A transformer yoke is built of sheet packets that get narrower toward its faces, and this part fills the stairs that they leave along its edge. Measured from the core's middle plane, the widest packet ends at 65 mm. The next five end at 79, 91, 103, 112 and 118 mm, with edges 10, 20, 35, 50 and 65 mm back from the yoke's flat edge. Under the lower yoke, four of these parts stand on flat pads 160 mm long, level with that edge, and carry about 2 kN each. On the upper yoke's corners, four more back a board at 118 mm, which begins 20 mm from the flat edge and presses inward with about 10 kN. A groove 52 mm wide in the board's back runs over the middle of the part, so the clamp behind the board bears on little more than 14 mm at either end of it. The yearly need is 2,400.

One shape can do both jobs, because both yokes have the same stairs. The part is a prism with five steps that match the packets, 53 deep, 65 high and 80 long, which leaves room to spare on the 160 pad.

It touches the edges of many sheets, so it must not conduct; a metal block would bridge them. Cast epoxy insulates, and 2,400 a year carry a mould that gives all the steps at once. Machining them from plate would mean cutting each stair.

The load is light for the resin. On the upper yoke the board covers 45 of the height, and beside its groove the clamp bears on 2 × 14 = 28 of the length, so 10,000 / (45 × 28) = 7.9 MPa. Under the lower yoke, 2,000 / (53 × 80) gives 0.5 MPa.

The model, in build123d:

```python
"""Step block. Carries the narrower packets of the lower yoke on the core pad. On the upper yoke's corners it backs the clamp's top edge, which the coil pressure tips inward"""

from build123d import *

STEPS = ((220, 65), (200, 79), (180, 91), (150, 103), (120, 112), (90, 118))  # sheet width, half stack
CORE_W, CORE_Y = STEPS[0][0], STEPS[-1][1]
STEP_BLOCK_L = 80

stair = [(-y, (CORE_W - width) / 2) for (_, inner), (width, outer) in zip(STEPS, STEPS[1:]) for y in (inner, outer)]
with BuildPart() as part:
    with BuildSketch(Plane.YZ):
        Polygon((-STEPS[0][1], 0), *stair, (-CORE_Y, 0), align=None)
    extrude(amount=STEP_BLOCK_L / 2, both=True)

result = part.part
```
